- Anchors the lower end of a hood's gas strut to the tower.
- Datum, mm: centre of the strut's ball; x outward, y back, z up.
- Ball stud: M5 thread 5 long, on the x axis, shoulder at x −7.
- Tower post: pocket floor at x −13, 19 high, from y 12 to 72. Two M5 x 16 screws come outward through its 10 mm wall at y 28 and 54, z 0.
- Cover slot between y 7 and 12: 18.8 high, x −13.4 to −6.6.
- The strut points forward and swings from 43° above level to 52° below. Its 15 mm tube starts 16 from the ball and reaches in to x −7.5.
- Load: 200 N along the strut.
- Two per machine, 600 a year; wiped with ethanol.

Between the pocket's floor and the stud's shoulder there is exactly 6 mm, so a flat 6 mm plate fits with no machining of its faces. Stainless steel holds M5 threads well at that thickness. The outline is cut by laser, and three holes are drilled and tapped.

The body is 58 x 18 mm and slides through the cover's slot into the pocket. In front it narrows to a nose 11 mm high that ends 8 mm past the stud. The swinging strut tube comes 0.5 mm inside the plate's outer face, but only from 16 mm outward, so the short nose stays clear of it.

The ball sits 10 mm from the plate's middle, which bends the nose. Across the stud hole 6 mm of metal remains: 200 x 10 / 36 = 56 MPa, safe for this steel.

The part in CadQuery (millimetres):

```python
"""Strut lug. The origin lies in the plate's middle, on the stud's axis: x -10 from the ball's centre."""

import cadquery as cq

STRUT_FOOT = cq.Vector(0, 408, 380)
LUG_T = 6
LUG_SCREW_Y = (436, 462)

plate = (
    cq.Workplane("YZ")
    .center(35, 0)
    .rect(58, 18)
    .extrude(LUG_T / 2, both=True)
    .edges("|X")
    .fillet(1)
)
tongue = (
    cq.Workplane("YZ")
    .center(2, 0)
    .rect(20, 11)
    .extrude(LUG_T / 2, both=True)
    .edges("|X")
    .fillet(2)
)
holes = (
    cq.Workplane("YZ")
    .pushPoints([(0, 0)] + [(y - STRUT_FOOT.y, 0) for y in LUG_SCREW_Y])
    .circle(2.5)
    .extrude(LUG_T, both=True)
)
lug = plate.union(tongue).cut(holes)

result = lug
```
